This part holds the top lens of a microscope condenser in a ring that swings out from under the slide. Heights run from the ring's flat top face: its 14.3 mm bore is 3.5 mm deep, and three M1.6 screws at 120 degrees, 1.75 mm down, push inward and must both shift the lens 0.3 mm each way and hold it down; the lens, 11 mm across and 5 mm thick, has its flat face up at 2.9 mm, a rim 2.84 mm high and a ground land under it outside 10.2 mm, and light converges on it from below. The slide's underside lies at 4.05 mm and mustn't be touched as the ring tips about a level axis 21.1 mm below the face, crossing the optical axis; the lens weighs 1.4 g and must stay free of strain at 10 to 40 °C, the cell is wiped with ethanol, and 2,000 are needed a year.

Clearance under the slide sets the outside. The rim stands 24.1 mm above the pivot with 1.05 mm of air. At 12 mm across it climbs √(24.1² + 6²) − 24.1 = 0.74 mm during the swing. Carried up at the flange's full 15.8 mm it would climb 1.26 mm and hit, so the outside tapers.

Below the flange a 13.7 mm spigot leaves 0.3 mm all round in the ring's bore. It widens downward from 12.9 mm, so the screws that centre it also draw the flange onto the ring.

The lens is bonded on a ledge in an 11.1 mm seat. Pressing it in would strain the glass; with 0.1 mm of play, the 0.005 mm difference in growth over 30 K does no harm. The rim stands 0.1 mm above the glass and would touch first. Below the ledge the bore opens from 10.3 to 12.3 mm, following the converging light.

It is turned from aluminium 6061-T6 and anodised black.

The model, in build123d:

```python
"""Top cell."""

from math import copysign, sqrt
from build123d import *

EDGE = 0.3  # broken edges and lead-ins
GLASS_PLAY = 0.1
FILTER_D = 30
LENS_D = 23
TOP_CELL_D, TOP_CELL_LAND, TOP_CELL_H, TOP_CELL_RIM, TOP_LENS_D = 15.8, 0.9, 3, 12, 11
TOP_SPIGOT_D, TOP_NECK_D, TOP_SPIGOT_L, TOP_SPIGOT_LAND = 13.7, 12.9, 2.7, 0.3  # a dovetail, which the centring screws draw down
TOP_CELL_MOUTH, TOP_LENS_CLEAR, TOP_LENS_SUNK = 12.3, 10.2, 0.1  # the lens lies on a ground land, under the cell's rim
TOP_LENS_R, TOP_LENS_T = -7.1, 5  # in focus the rim is 1.05 under a 1.2 slide, and rises 0.74 as it swings


def sag(radius, d):
    """How far a lens face lies below its vertex at the diameter d."""
    return radius - copysign(sqrt(radius**2 - d**2 / 4), radius)


def rims(part, *places):
    """The round edges about the z axis at each (diameter, height)."""
    return [e for e in part.edges().filter_by(GeomType.CIRCLE) for d, z in places
            if abs(2 * e.radius - d) + (e.arc_center - Vector(0, 0, z)).length < 0.001]


FILTER_SEAT, LENS_SEAT, TOP_SEAT = (d + GLASS_PLAY for d in (FILTER_D, LENS_D, TOP_LENS_D))
TOP_LENS_RIM = round(TOP_LENS_T + sag(TOP_LENS_R, TOP_LENS_CLEAR), 2)
TOP_SEAT_Z = TOP_CELL_H - TOP_LENS_SUNK - TOP_LENS_RIM

with BuildPart() as cell:
    with BuildSketch(Plane.XZ):
        Polygon((TOP_CELL_MOUTH / 2, -TOP_SPIGOT_L), (TOP_SPIGOT_D / 2, -TOP_SPIGOT_L), (TOP_SPIGOT_D / 2, TOP_SPIGOT_LAND - TOP_SPIGOT_L),
                (TOP_NECK_D / 2, 0), (TOP_CELL_D / 2, 0), (TOP_CELL_D / 2, TOP_CELL_LAND), (TOP_CELL_RIM / 2, TOP_CELL_H),
                (TOP_SEAT / 2, TOP_CELL_H), (TOP_SEAT / 2, TOP_SEAT_Z), ((TOP_LENS_CLEAR + GLASS_PLAY) / 2, TOP_SEAT_Z), align=None)
    revolve(axis=Axis.Z)
    chamfer(rims(cell, (TOP_CELL_D, 0), (TOP_SPIGOT_D, -TOP_SPIGOT_L)), EDGE / 2)

result = cell.part
```
